Each of the two sides of every coil in a 200 V motor has to be kept apart from the steel core and from the next phase's coil, at up to 130 °C. Measured from the motor's axis along the tooth, the winding space runs from the shoe at 18.5 mm to the yoke at 25.2 mm, beside a tooth 4.7 mm wide and 46 mm long with 0.5 mm root radii; the coil side is 3.9 mm thick at the yoke and thins by 17 degrees toward the shoe. The wire, 0.63 mm over its enamel, is wound in place, so the space must be open until then, and end insulators continue the tooth at both ends; 1.44 million pieces a year.

Every tenth of a millimetre here is taken from the copper, so the liner is a film and not a moulding: polyester, 0.19 mm thick, cut from the roll and creased hot.

Four creases take it along the shoe, the tooth and the yoke and then back over the coil from both sides. It stays open for the winder. Afterwards the flap from the yoke is laid down and the lip from the shoe closes over it with 1.5 mm of lap, so no straight gap faces the next phase.

The creases have a 0.5 mm outside radius, to lie in the core's own corners. At 50 mm the film is 4 mm longer than the core. It stands 2 mm over each end insulator, and no bare steel edge faces the wire.

The model, in build123d:

```python
"""Slot liner. Creased film that closes round one side of a coil, against the core and the next phase. Flap and lip are held open for winding."""

import math
from build123d import *

STACK = 46
TOOTH_W = 4.7
NECK_X = 18.5
YOKE_X = 25.2
SLOT_R = 0.5
LINER_T, LINER_PLAY = 0.19, 0.02
LINER_PROUD, LINER_LAP = 2, 1.5  # it laps the insulator at each end of the core, and its own flap along the slot
WIRE_OD = 0.63
COIL_X0, COIL_X1, COIL_Y = NECK_X + LINER_T, YOKE_X - LINER_T, TOOTH_W / 2 + LINER_T
COIL_BUILD, COIL_SLOPE = 3.9, 17  # at the yoke, and how it thins toward the shoe


def tan(angle):
    return math.tan(math.radians(angle))


def liner_folds():
    """The corners of the film's middle line: lip, shoe, tooth, yoke, and the flap that the lip laps."""
    half = LINER_T / 2

    def over_coil(x, gap):
        return x, COIL_Y + COIL_BUILD - (COIL_X1 - x) * tan(COIL_SLOPE) + (gap + half) / math.cos(math.radians(COIL_SLOPE))

    shoe, tooth, yoke, flap_end = COIL_X0 - half, COIL_Y - half, COIL_X1 + half, COIL_X0 + WIRE_OD / 2
    lip = LINER_T + LINER_PLAY
    return [over_coil(flap_end + LINER_LAP, lip), over_coil(shoe, lip), (shoe, tooth), (yoke, tooth), over_coil(yoke, 0), over_coil(flap_end, 0)]


with BuildPart() as liner:
    with BuildSketch():
        with BuildLine():
            FilletPolyline(*liner_folds(), radius=SLOT_R - LINER_T / 2)
        trace(line_width=LINER_T)
    extrude(amount=STACK / 2 + LINER_PROUD, both=True)

result = liner.part
```
